An antenna has to be held at the tail of a quadcopter, between its deck and top plate. The datum lies on the deck, midway between the two tail standoffs; x is aft, z up.

- The standoffs are 5.5 mm hexagons, 25 mm long, at y = ±23.5, with flats facing fore and aft. The top plate rests on them.
- They must not turn when the top plate's screws are undone.
- The antenna screws to an SMA bulkhead socket with a 1/4-36 thread and an 8 mm hexagon behind the panel. The socket must not turn either.
- The antenna is up to 9 mm thick and points aft and up. It must clear a battery whose lower rear edge is at x = 21, z = 31.
- Crashes bend the antenna; the holder should give and recover.
- No separate fasteners. Rain, −10 to 40 °C.
- 2,000 a year.

Something that bends and recovers, and grips without screws, suggests an elastomer: TPU of 95 Shore A. At 2,000 a year a simple two-part injection mould is reasonable.

Two sleeves push over the standoffs. Their hexagonal bores are 5.3 mm across flats, 0.2 mm tight, which also stops the standoffs turning. They are 25.3 mm tall, so the top plate squeezes them. A 0.5 mm lead-in starts them.

A bridge joins the sleeves and carries a tower with a 3 mm panel for the socket. The panel's face aims the antenna 30° up. At the battery's edge the antenna's axis passes 4.9 mm away, so a 9 mm antenna clears by only 0.4 mm. In a soft holder that must be tested.

The pocket behind the panel narrows from 8.5 mm at the deck to about 8 mm, and its cheeks hold the socket's hexagon. The socket hole is a 6.5 mm square, where the mould halves meet without a slide. Draft is 1° outside and in the pocket; the bores are straight.

CAD program (build123d, mm):

```python
"""Antenna holder. z = 0 lies on the deck. The sleeves are pushed over the tail standoffs, and the top plate squeezes them."""

import math
from build123d import *

BAY_H = 25
SMA_D = 6.5  # SMA bulkhead socket, 1/4-36
POST_Y = 23.5
HOLDER_GRIP = 0.2  # the sleeves are this much under the standoffs' flats
HOLDER_H = BAY_H + 0.3  # squeezed between deck and top plate
HOLDER_DRAFT, HOLDER_LEAD_IN = 1, 0.5
SLEEVE_D = 9.2
BRIDGE_T, BRIDGE_H = 7, 6
TOWER_T, TOWER_W, TOWER_H, TOWER_R = 10, 16, 20, 1
SMA_X, SMA_H = 0.5, 13.5  # middle of the face under the socket's nut
SMA_RISE = 30  # the antenna points aft and, in flight, this far up
SMA_PANEL = 3  # under the socket's nut
SMA_POCKET_AF = 8.5  # at the deck; it narrows to the socket's 8 mm hexagon
STANDOFF_AF = 5.5
UP = (Align.CENTER, Align.CENTER, Align.MIN)


def polar(r, degrees, x=0):
    return x + r * math.cos(math.radians(degrees)), r * math.sin(math.radians(degrees))


def socket_seat():
    """The face under the nut of the antenna's socket; its z runs along the antenna."""
    aft, up = polar(1, SMA_RISE)
    return Plane((SMA_X, 0, SMA_H), x_dir=(0, 1, 0), z_dir=(aft, 0, up))


def socket_pocket():
    """The room behind the socket's panel, open toward the deck and the nose. Its cheeks hold the socket's hexagon."""
    with BuildPart() as pocket:
        with BuildSketch():
            with Locations((BRIDGE_T / 2 - SMA_PANEL, 0)):
                Rectangle(TOWER_T, SMA_POCKET_AF, align=(Align.MAX, Align.CENTER))
        extrude(amount=TOWER_H, taper=HOLDER_DRAFT)
        split(bisect_by=socket_seat().offset(-SMA_PANEL), keep=Keep.BOTTOM)
    return pocket.part


def socket_hole():
    """Square, so that the two halves of the mould meet in it and need no slide."""
    with BuildPart() as hole:
        with BuildSketch(socket_seat()):
            Rectangle(SMA_D, SMA_D)
        extrude(amount=-SMA_PANEL)
    return hole.part


def holder_body():
    """The holder's outside: a tower on a bridge between two sleeves."""
    with BuildPart() as body:
        with BuildSketch():
            with Locations(((BRIDGE_T - TOWER_T) / 2, 0)):
                RectangleRounded(TOWER_T, TOWER_W, TOWER_R)
        extrude(amount=TOWER_H, taper=HOLDER_DRAFT)
        split(bisect_by=socket_seat(), keep=Keep.BOTTOM)
        with BuildSketch():
            Rectangle(BRIDGE_T, 2 * POST_Y)
        extrude(amount=BRIDGE_H, taper=HOLDER_DRAFT)
        with GridLocations(0, 2 * POST_Y, 1, 2):
            Cone(SLEEVE_D / 2, SLEEVE_D / 2 - HOLDER_H * math.tan(math.radians(HOLDER_DRAFT)), HOLDER_H, align=UP)
    return body.part


def sleeve_bores():
    """Hexagonal, with a lead-in; they keep the tail standoffs from turning."""
    apothem = (STANDOFF_AF - HOLDER_GRIP) / 2
    with BuildPart() as bores:
        with BuildSketch():
            with GridLocations(0, 2 * POST_Y, 1, 2):
                RegularPolygon(apothem, 6, major_radius=False, rotation=30)
        extrude(amount=HOLDER_H)
        with BuildSketch():
            with GridLocations(0, 2 * POST_Y, 1, 2):
                RegularPolygon(apothem + HOLDER_LEAD_IN, 6, major_radius=False, rotation=30)
        extrude(amount=HOLDER_LEAD_IN, taper=45)
    return bores.part


with BuildPart() as holder:
    add(holder_body())
    add(sleeve_bores(), mode=Mode.SUBTRACT)
    add(socket_pocket(), mode=Mode.SUBTRACT)
    add(socket_hole(), mode=Mode.SUBTRACT)

result = holder.part
```
